This is the electromagnet's body in a spring-applied brake. With current on, it must pull an armature back against 258 N across a 0.2 gap. Stations are from its back face, angles about the shaft's axis.

- Housing: locating bore 71.1 across and 1.5 deep; M3 threads at radius 31, at 45, 165 and 285 degrees, for M3 x 25 screws.
- Shaft: 19.5 across, turning.
- Coil, bonded in: 37.2 inside, 55.8 outside, 12.8 long. Its leads leave backward at radius 25, 27 degrees.
- Armature: 71 across with a 22 bore, resting at 18.7.
- Six springs, 5.2 across and 12.2 long when fitted, at radius 31.7, at 75, 105, 195, 225, 315 and 345 degrees.
- A front plate on spacers, held by three M3 screws that reach 6 into the body, at radius 31.7, at 15, 135 and 255 degrees.

The coil runs at up to 120 °C. Build rate: 30,000 a year.

The body has to carry flux round the coil and leave two flat poles facing the armature. I press it from soft iron powder, which forms the coil's groove without turning, then drill it and grind the pole faces. The pole face lies at 18.5, which gives the 0.2 gap.

The groove runs from radius 18.5 to 28 and is 13.5 deep, so the coil sits just below the pole face. The inner pole has π(18.5² - 11²) = 695 mm². The 5 mm floor offers 2π × 18.5 × 5 = 581 mm² at its inner edge, so the floor is the body's tightest place for the flux.

The springs sit in pockets 5.5 across and 12 deep in the outer pole, with about 1 mm of iron on either side. A 71 outside locates in the housing with 0.1 of play, and the 22 bore clears the shaft by 1.25. A 3.2 hole through the floor lets the leads out.

CAD program (build123d, mm):

```python
"""Brake body."""

import functools
import math
from build123d import *

BRAKE_Z = -98.5
BRAKE_L = 18.5
BRAKE_D = 71
BRAKE_BORE = 22
WINDING_R0, WINDING_R1, WINDING_DEPTH, WINDING_CORNER = 18.5, 28, 13.5, 0.5
BRAKE_GAP = 0.2
ARMATURE_T = 3.8
PLATE_T = 2.4
DISC_T = 3.6
BRAKE_R, MOUNT_R = 31.7, 31  # circles of the springs and spacers, and of the mounting screws
SPRING_ANGLES, SPACER_ANGLES, MOUNT_ANGLES = (75, 105, 195, 225, 315, 345), (15, 135, 255), (45, 165, 285)
SPRING_POCKET_D = 5.5
SPRING_POCKET = 12
COIL_EXIT_D, COIL_EXIT_R, COIL_EXIT_ANGLE = 3.2, 25, 27  # the coil's leads leave through the body's back
M3 = 3
M3_HOLE = 3.4
PLATE_SCREW_L = 16
POLE_Z = BRAKE_Z + BRAKE_L
ARMATURE_Z = POLE_Z + BRAKE_GAP
DISC_Z = ARMATURE_Z + ARMATURE_T
PLATE_Z = DISC_Z + DISC_T
SPACER_L = PLATE_Z - POLE_Z
DOWN = (Align.CENTER, Align.CENTER, Align.MAX)
COARSE = {1.6: 0.35, 3: 0.5, 5: 0.8}


def tan(degrees):
    return math.tan(math.radians(degrees))


def polar(radius, degrees):
    return radius * math.cos(math.radians(degrees)), radius * math.sin(math.radians(degrees))


def around(radius, angles):
    return [Location((*polar(radius, a), 0), (0, 0, a)) for a in angles]


def outline(points, plane=Plane.XY):
    """A closed outline; a third number rounds that corner."""
    with BuildSketch() as sketch:
        with BuildLine():
            Polyline(*[p[:2] for p in points], close=True)
        make_face()
        for x, y, radius in (p for p in points if len(p) == 3):
            fillet(sketch.vertices().sort_by_distance((x, y, 0))[0], radius)
    return plane * sketch.sketch


def half_section(*points):
    """(radius, z) corners, to be revolved about Z."""
    return outline(points, Plane.XZ)


def tapping(d, grip):
    """Depths of the thread and of the drill's full diameter, for a screw that goes in by grip."""
    return grip + 1.5 * COARSE[d], grip + 3 * COARSE[d] + 0.05


def tapped_hole(d, grip):
    """Half section of a blind tapped hole that runs down from z = 0."""
    thread, drilled = tapping(d, grip)
    core = (d - COARSE[d]) / 2
    return half_section((0, 0), (d / 2, 0), (d / 2, -thread), (core, -thread), (core, -drilled), (0, -drilled - core * tan(31)))


@functools.cache
def tap(d, grip):
    with BuildPart() as hole:
        revolve(tapped_hole(d, grip), Axis.Z)
    return hole.part


PLATE_GRIP = PLATE_SCREW_L - PLATE_T - SPACER_L


def winding_groove(high):
    floor = BRAKE_L - WINDING_DEPTH
    return [(WINDING_R1, high), (WINDING_R1, floor, WINDING_CORNER), (WINDING_R0, floor, WINDING_CORNER), (WINDING_R0, high)]


def brake_blank(stock=0):
    """The magnet body as it is pressed; its back is z = 0."""
    high = BRAKE_L + stock
    with BuildPart() as blank:
        revolve(half_section((BRAKE_BORE / 2, 0), (BRAKE_D / 2 - 0.7, 0), (BRAKE_D / 2 - 0.2, 0.4), (BRAKE_D / 2, 0.4), (BRAKE_D / 2, high), *winding_groove(high), (BRAKE_BORE / 2, high)), Axis.Z)
    return blank.part


with BuildPart() as body:
    add(brake_blank())
    with Locations((0, 0, BRAKE_L)):
        with Locations(*around(BRAKE_R, SPRING_ANGLES)):
            Cylinder(SPRING_POCKET_D / 2, SPRING_POCKET, align=DOWN, mode=Mode.SUBTRACT)
        with Locations(*around(MOUNT_R, MOUNT_ANGLES)):
            Cylinder(M3_HOLE / 2, BRAKE_L, align=DOWN, mode=Mode.SUBTRACT)
        with Locations(*around(BRAKE_R, SPACER_ANGLES)):
            add(tap(M3, PLATE_GRIP), mode=Mode.SUBTRACT)
        with Locations(polar(COIL_EXIT_R, COIL_EXIT_ANGLE)):
            Cylinder(COIL_EXIT_D / 2, BRAKE_L, align=DOWN, mode=Mode.SUBTRACT)

result = body.part
```
